A pawl must stop the winding pinion of a spring motor from running back, and let a repairman release it.

Datum: the pawl's stud, x right, y up, mm, as seen through the wall that carries it. The stud is 5 mm across and leaves 2.3 mm between a boss face and its head. The ratchet's centre is at (5.5, −21.5). It has 15 teeth, 10.5 to 13 mm in radius, 4 mm thick and starting level with the boss face; the tooth to be held has its radial face at 54° from x. Held back, the ratchet turns anticlockwise. A compression spring, 3.4 mm inside, pushes down at x 9 from a seat at y 20.5; it needs 15.5 mm. That wall lies 7 mm below the boss face, but only 6 mm from x 13 to 24, where a web joins it; on the pawl's other side gear teeth turn, from 4 mm above the boss face.

The steady load is 2,175 N mm on the ratchet, with knocks when the crank slips. 20,000 a year.

At a mean tooth radius of 11.8 mm the pawl holds 2,175 / 11.8 = 184 N. I put its nose face on the radial line of the tooth. The force then passes 2.4 mm from the stud, on the side that pulls the nose deeper, so the spring only has to drop the pawl and not hold it.

It is stamped from 1.9 mm DC01, which leaves 0.4 mm of side play on the stud. Case hardening 0.3 mm deep gives the nose a surface that stands the clicking, while the core stays tough for the knocks. The hole is 5.2 mm.

A tang 2.4 mm wide and 3 mm high stands up inside the spring and keeps it in place; the spring sits on the edge beside it at y 5.

The tail runs out to x 26, clear of the ratchet, and ends in a tab bent towards the wall. A tool on the tab lifts the nose, and the bend keeps the tab away from the gear. With the motor wound, the repairman must first hold the crank and wind it a touch, which takes the load off the nose, and then let it back by hand: 2,175 N mm would whip a free crank round.

The model, in FreeCAD:

```python
"""Pawl, about its stud's axis. z = 0 is its face on the gear's side, and z runs towards the wall."""

from math import cos, radians, sin, tan
import FreeCAD as App
import Part
from FreeCAD import Vector

WHEEL = dict(module=1.5, teeth=68, helix=-34, pressure_angle=14.5, shift=0.25, backlash=0.15, topped=1.2)
WINDER = dict(module=1, teeth=66, helix=0, pressure_angle=20, shift=0, backlash=0.1, topped=0)
PINION = WINDER | dict(teeth=33)
MAIN_WORM = dict(wheel=WHEEL, starts=3, d=10.46, root=6.2, play=0.3, start=62, end=99)


def centres(w):
    """From a worm's axis to its wheel's."""
    g, angle = w["wheel"], radians(abs(w["wheel"]["helix"]))
    return round(g["module"] / 2 * (g["teeth"] / cos(angle) + w["starts"] / sin(angle)), 2)


AXLE_X = -centres(MAIN_WORM)
AXLE_Z = 84
SHAFT_Z = AXLE_Z - (WINDER["teeth"] + PINION["teeth"]) / 2
RATCHET_R = (10.5, 13)
RATCHET_A = 54
PAWL_X = AXLE_X - 5.5
PAWL_Z = 56
PAWL_T = 1.9
STUD_D = 5
TANG_X = 9
TANG_Z = 5
TAIL_X = (20, 26)
PAWL_TAIL = 11
PAWL_TAB = 3
TANG_W = 2.4
BEND_R = 1.6


def polar(r, a):
    return r * cos(radians(a)), r * sin(radians(a))


def rounded(corners):
    """A face from corners (x, y) or (x, y, radius)."""
    points = [Vector(c[0], c[1], 0) for c in corners]
    pieces = []  # per corner: its start, its end and its arc, if any
    for i, c in enumerate(corners):
        p = points[i]
        if len(c) == 2:
            pieces.append((p, p, None))
            continue
        r = c[2]
        u = (points[i - 1] - p).normalize()
        v = (points[(i + 1) % len(points)] - p).normalize()
        half = u.getAngle(v) / 2
        start, end = p + u * (r / tan(half)), p + v * (r / tan(half))
        middle = p + (u + v).normalize() * (r / sin(half) - r)
        pieces.append((start, end, Part.Arc(start, middle, end).toShape()))
    edges = []
    for i, (start, end, arc) in enumerate(pieces):
        edges.append(Part.LineSegment(pieces[i - 1][1], start).toShape())
        if arc:
            edges.append(arc)
    return Part.Face(Part.Wire(edges))


def pawl_flat(tail):
    """The pawl about its stud, with its tail so long."""
    nose = [Vector(AXLE_X - PAWL_X, SHAFT_Z - PAWL_Z, 0) + Vector(*polar(r, RATCHET_A + 0.3), 0) for r in (RATCHET_R[0] + 0.05, RATCHET_R[1] + 1.5)]
    return rounded([(-5.5, -5, 4.9), (2, -5, 3), (8.6, -7.7, 1), (nose[0].x, nose[0].y, 0.6), (nose[1].x, nose[1].y, 1), (10, 0, 1.5), (TAIL_X[1], 0, 3),
                    (TAIL_X[1], tail), (TAIL_X[0], tail), (TAIL_X[0], TANG_Z, 1), (TANG_X + TANG_W / 2, TANG_Z), (TANG_X + TANG_W / 2, TANG_Z + 3, 1), (TANG_X - TANG_W / 2, TANG_Z + 3, 1), (TANG_X - TANG_W / 2, TANG_Z), (-5.5, TANG_Z, 4.9)])


pawl = pawl_flat(PAWL_TAIL).extrude(Vector(0, 0, PAWL_T))

# the tab by which the pawl is lifted out of the ratchet
y, top = PAWL_TAIL + BEND_R, PAWL_T + BEND_R + PAWL_TAB
profile = rounded([(PAWL_TAIL - 1, 0), (y + PAWL_T, 0, BEND_R + PAWL_T), (y + PAWL_T, top), (y, top), (y, PAWL_T, BEND_R), (PAWL_TAIL - 1, PAWL_T)])
# stood up, its x along y and its y along z
profile.Placement = App.Placement(Vector(TAIL_X[0], 0, 0), App.Rotation(Vector(1, 1, 1), 120))
tab = profile.extrude(Vector(TAIL_X[1] - TAIL_X[0], 0, 0))

stud_hole = Part.makeCylinder(STUD_D / 2 + 0.1, PAWL_T)

result = pawl.fuse(tab).cut(stud_hole).removeSplitter()
Part.show(result)
```
